This carriage joins a robot's head to the guide inside its hollow beam. Head and tool weigh 11.3 kg and tip forward with 9 N·m. 400 a year.

Datum: carriage middle x = 0; guide blocks' mounting face y = 0, forward positive; rail centre z = 0. All in mm.

- Two guide blocks at x ±28, 40 high, M3 threads 3.6 deep on a 15 (x) by 28 grid
- Belt block on the same face: M3 threads at x ±4, z −37.5
- Home flag on the same face: two M3 screws at x −51 and −41, z −49.2
- Fixed front strip: y 8 to 11, z −48 to 20; open slots 7 high below and above it
- Head's seat at y = 19: M5 screws at x ±45, z −58 and 30; 4 mm dowels at (−33, −58) and (33, 30)
- Buffers, 10 across, meet its ends at x ±56.5, y 2.5, z ±6.5

Room inside the beam: z −64 to 29, but only −62.2 to 27 at y 3.3 to 9.7, where screw ports for the end caps run along the beam.

The carriage must reach around the strip through both slots, and this shape is the same along its whole length. An extrusion gives it directly, cut to 113 mm and milled only where it seats.

A 7 mm plate lies on the guide blocks and passes 1 mm behind the strip. From it a 5 mm arm goes through each slot with 1 mm of air above and below, and ends in a 7 mm lip, tapped M5, for the head. The lips' screw rows are 88 mm apart, so the 9 N·m becomes a pull and push of about 100 N. If one arm carried all the weight, 111 N at 12 mm, it would see 1,330 / (113 x 5² / 6) = 3 MPa.

A shoulder 2 mm high rests on the blocks' upper edges. The weight hangs on it and not on the friction of eight M3 screws, and it sets the carriage parallel to the rail.

The guide blocks' screw heads are sunk 4.1 mm. That clears the strip, and an M3 x 6 screw then reaches 3.1 mm into the 3.6 mm threads. Dowels press into the lips so the head goes back to the same place.

The part in CadQuery (millimetres):

```python
"""Y carriage. Origin in the middle of the beam's underside, y to the rear, z up: the brief's y = 0 lies at y = -35 here, and its z = 0 at z = 70."""

import cadquery as cq

THREAD_PITCH = {3: 0.5, 4: 0.7, 5: 0.8, 6: 1, 20: 1.5}
CLEARANCE = {3: 3.4, 4: 4.5, 5: 5.5, 6: 6.6}
COUNTERBORE = {3: 6.5, 4: 8, 5: 9.5, 6: 11}
DOWEL_D = 4
DOWEL_GRIP = 0.02
SEAT_STOCK, BLOCK_SHOULDER = 0.5, (3, 2)  # milled off the seats of an extrusion; the shoulder for the guide blocks takes only its height, 2, from the second pair, and is 6 wide
CARRIAGE_Z = 27
CLAMP_HOLES = [(x, -4.5) for x in (-4, 4)]
SENSOR_Y = 23
FLAG_HOLES = [(-5, 6.8), (5, 6.8)]
MGW12 = dict(rail_w=24, rail_h=8.5, w=40, l=46, h=14, gap=3.4, holes=(15, 28), depth=3.6, screw=4, sink_d=8)
BEAM_D = 92
BEAM_H = 104
STRIP_Z = (22, 90)
WEB_Y = -8
Y_RAIL_Z = 70
Y_BLOCK_X = 28
Y_BELT_Z = 37
Y_FLAG = -46
Y_BLOCK_SINK = 4.1
Y_CARRIAGE_L, Y_CARRIAGE_T, ARM_T, LIP_H, HEAD_Y = 113, 7, 5, 16, -54
HEAD_SCREWS, HEAD_PINS = [(x, z) for x in (-45, 45) for z in (12, 100)], [(-33, 12), (33, 100)]
SIDES = (-1, 1)


def grid(a, b):
    """The four corners of an a x b rectangle."""
    return [(i * a / 2, j * b / 2) for i in SIDES for j in SIDES]


def shifted(points, by):
    return [(x + by[0], y + by[1]) for x, y in points]


def upright(y):
    """A workplane facing the front at the given y, with x and z as its axes."""
    return cq.Workplane("XZ", origin=(0, y, 0))


Y_SHOULDER = Y_RAIL_Z + MGW12["w"] / 2
face = WEB_Y - CARRIAGE_Z


def y_carriage_extrusion():
    """As extruded, with stock on the blocks' seat, the shoulder and the lips."""
    front, seat, shoulder = face - Y_CARRIAGE_T, face + SEAT_STOCK, face + BLOCK_SHOULDER[1]
    head, lip = HEAD_Y - SEAT_STOCK, -BEAM_D / 2 - 1
    low, high = STRIP_Z[0] - 1, STRIP_Z[1] + 1
    top = high + ARM_T
    return (
        cq.Workplane("YZ")
        .polyline([
            (seat, 9),
            (seat, Y_SHOULDER - SEAT_STOCK),
            (shoulder, Y_SHOULDER - SEAT_STOCK),
            (shoulder, top),
            # an arm through each slot, with a lip for the head
            (lip, top),
            (lip, high + LIP_H),
            (head, high + LIP_H),
            (head, high),
            (front, high),
            (front, low),
            (head, low),
            (head, low - LIP_H),
            (lip, low - LIP_H),
            (lip, low - ARM_T),
            (front, low - ARM_T),
            (front, 9),
        ])
        .close()
        .extrude(Y_CARRIAGE_L / 2, both=True)
        .edges("|X")
        .fillet(0.5)
    )


Y_BLOCK_SCREWS = [p for x in (-Y_BLOCK_X, Y_BLOCK_X) for p in shifted(grid(*MGW12["holes"]), (x, Y_RAIL_Z))]

seat_cut = cq.Workplane("XY").box(Y_CARRIAGE_L, -face, Y_SHOULDER, centered=(True, False, False)).translate((0, face, 0))
head_cut = (
    cq.Workplane("XY")
    .box(Y_CARRIAGE_L, 2 * SEAT_STOCK, 2 * BEAM_H, centered=(True, False, False))
    .translate((0, HEAD_Y - 2 * SEAT_STOCK, 0))
)
carriage = y_carriage_extrusion().cut(seat_cut).cut(head_cut)

# screws of the guide blocks and of the belt clamp
carriage = (
    carriage.copyWorkplane(upright(face - Y_CARRIAGE_T))
    .pushPoints(Y_BLOCK_SCREWS)
    .cboreHole(CLEARANCE[3], COUNTERBORE[3], Y_BLOCK_SINK, Y_CARRIAGE_T)
    .copyWorkplane(upright(face - Y_CARRIAGE_T))
    .pushPoints(shifted(CLAMP_HOLES, (0, Y_BELT_Z)))
    .cboreHole(CLEARANCE[3], COUNTERBORE[3], 3.2, Y_CARRIAGE_T)
)

# tapped holes for the flag, drilled two pitches deeper than their thread
flag_points = shifted(FLAG_HOLES, (Y_FLAG, Y_BELT_Z - SENSOR_Y))
for d, depth in ((3, 4.7), (3 - THREAD_PITCH[3], 4.7 + 2 * THREAD_PITCH[3])):
    carriage = carriage.cut(upright(face).pushPoints(flag_points).circle(d / 2).extrude(depth))

# tapped holes and dowel holes for the head
carriage = (
    carriage.copyWorkplane(upright(HEAD_Y))
    .pushPoints(HEAD_SCREWS)
    .hole(5, 7)
    .copyWorkplane(upright(HEAD_Y))
    .pushPoints(HEAD_PINS)
    .hole(DOWEL_D - DOWEL_GRIP, 7)
)

result = carriage
```
